An upright post carries the thumb of a prosthetic hand. Its lower bearing is in a gearbox; the upper one needs a support that can be taken off, since the post goes in from above. One per hand, 1,000 a year.

Origin: the post's axis at the gearbox's top face. The bearing is a bush with a 6 mm shank, 3 mm long, pressed in from below. It must line up with the lower one each time the support is refitted. The gearbox offers three M2.5 screws at (2.5, 19.4), (14, 19.8) and (14, 4.5), and two 2 mm dowels, standing 3 mm proud, at (8.2, 19.8) and (10.4, 4.0).

The post pushes the bush sideways with up to 480 N, in changing directions. A cable connector, 8 × 6 mm, is to be bonded on top at (7, 8.4).

The bush overhangs the fixing points, so the 480 N also tries to twist the support about its dowels. The front dowel then sees up to about 660 N. Of the 3 mm that stand proud, the hole's lead-in and the dowel's chamfer leave 2.5 mm to bear. On a 2 mm dowel that is about 130 MPa in the hole, which 6061-T6 bears without a liner.

The support is a flat plate, 3.8 mm thick, milled from 6061-T6 with all its holes. That thickness holds the bush's whole 3 mm shank and leaves 2.7 mm under the countersunk screw heads.

The dowel holes are reamed to 2.02 mm, a sliding fit, so the plate lifts off by hand and returns to the same place. The screws pass 2.7 mm clearance holes and only clamp. The bush's seat is reamed to 6 mm, with a lead-in below.

The outline runs round the bush and the three screws, with one hollow at the front. The middle stays solid and gives the connector a flat seat.

CAD program (build123d, mm):

```python
"""Thumb bridge, drawn where it stands in the hand: the brief's origin, on the post's axis at the gearbox's top face, lies here at (-20, -22.4, 22.5)."""

import math
from typing import NamedTuple
from build123d import *

class Drilled(NamedTuple):
    """A hole from its mouth inward. tap: length of thread of size d; sink: countersink at the mouth."""
    at: tuple
    along: tuple
    d: float
    depth: float
    tap: float = 0
    sink: float = 0
    reamed: bool = False


SCREW = {1.6: (0.35, 3.0, 1.8), 2: (0.4, 3.8, 2.2), 2.5: (0.45, 4.7, 2.7), 3: (0.5, 5.5, 3.2)}
PITCH = {d: row[0] for d, row in SCREW.items()} | {4: 0.7, 8: 1}
SUNK = 0.1  # screw heads lie this far under their face
BOND = 0.02
DOWEL = 2
POST = (-20, -22.4)  # rotation axis
POST_BUSH_D = 6
GEARBOX_TOP = 22.5
GEARBOX_FRONT = -20.4
BRIDGE_T = 3.8
BOSS_R = 5
GEARBOX_SCREWS = [(-17.5, -3), (-6, -2.6), (-6, -17.9)]
BRIDGE_DOWELS = [(-11.8, -2.6), (-9.6, -18.4)]


def tangent_loop(*circles):
    """A closed outline of lines and arcs round circles (x, y, r), counter-clockwise; r is 0 at a corner and negative in a hollow."""
    spans = []
    for (x0, y0, r0), (x1, y1, r1) in zip(circles, circles[1:] + circles[:1]):
        out = math.atan2(y1 - y0, x1 - x0) - math.acos((r0 - r1) / math.hypot(x1 - x0, y1 - y0))
        way = Vector(math.cos(out), math.sin(out))
        spans.append((Vector(x0, y0) + way * r0, Vector(x1, y1) + way * r1))
    edges = []
    for (a, b), (c, _) in zip(spans, spans[1:] + spans[:1]):
        edges.append(Edge.make_line(a, b))
        if (c - b).length > 1e-6:
            edges.append(Edge.make_tangent_arc(b, b - a, c))
    return Face(Wire(edges))


def corners(*points):
    return Face(Wire.make_polygon(points))


def along_z(face, z0, z1):
    return Solid.extrude(Pos(0, 0, z0) * face, (0, 0, z1 - z0))


def turned(profile):
    """The solid that a half section of (radius, z) corners sweeps about z."""
    return Solid.revolve(Plane.XZ * corners(*profile), 360, Axis.Z)


def drill(holes):
    """The solids of Drilled holes, to be subtracted from a part. A tapped hole has its major diameter as far as the thread goes."""
    for hole in holes:
        r, core = hole.d / 2, (hole.d - PITCH[hole.d]) / 2 if hole.tap else hole.d / 2
        mouth = [(hole.sink / 2 + 1, -1), (r, hole.sink / 2 - r)] if hole.sink else [(r, -0.5 * hole.reamed)]
        step = [(r, hole.tap), (core, hole.tap), (core, hole.depth)] if 0 < hole.tap < hole.depth else [(r, hole.depth)]
        yield Plane(hole.at, z_dir=hole.along) * turned([(0, mouth[0][1]), *mouth, *step, (0, hole.depth)])


def screw_hole(at, along, d, depth):
    """Clearance hole and countersink for an ISO 7046 screw."""
    return Drilled(tuple(at), tuple(along), SCREW[d][2], depth, sink=SCREW[d][1] + 2 * SUNK)


def post_seat(z, way, depth):
    return Drilled((*POST, z), (0, 0, way), POST_BUSH_D, depth, sink=POST_BUSH_D + 0.6, reamed=True)


BRIDGE_TOP = GEARBOX_TOP + BRIDGE_T
BRIDGE_SEAT = post_seat(GEARBOX_TOP, 1, BRIDGE_T)
BRIDGE_SCREWS = [screw_hole((x, y, BRIDGE_TOP), (0, 0, -1), 2.5, BRIDGE_T) for x, y in GEARBOX_SCREWS]
BRIDGE_HOLES = [Drilled((x, y, GEARBOX_TOP), (0, 0, 1), DOWEL + BOND, BRIDGE_T, sink=DOWEL + 0.6, reamed=True) for x, y in BRIDGE_DOWELS]  # two dowels line its bush up with the gearbox's


def bridge_outline():
    left, right, front = GEARBOX_SCREWS
    return tangent_loop((*POST, BOSS_R - 0.3), (POST[0] + BOSS_R + 4, GEARBOX_FRONT - 4.6, -4.2), (*front, 3), (*right, 3), (*left, 3))


with BuildPart() as bridge:
    add(along_z(bridge_outline(), GEARBOX_TOP, BRIDGE_TOP))
    add(list(drill([BRIDGE_SEAT, *BRIDGE_SCREWS, *BRIDGE_HOLES])), mode=Mode.SUBTRACT)

result = bridge.part
```
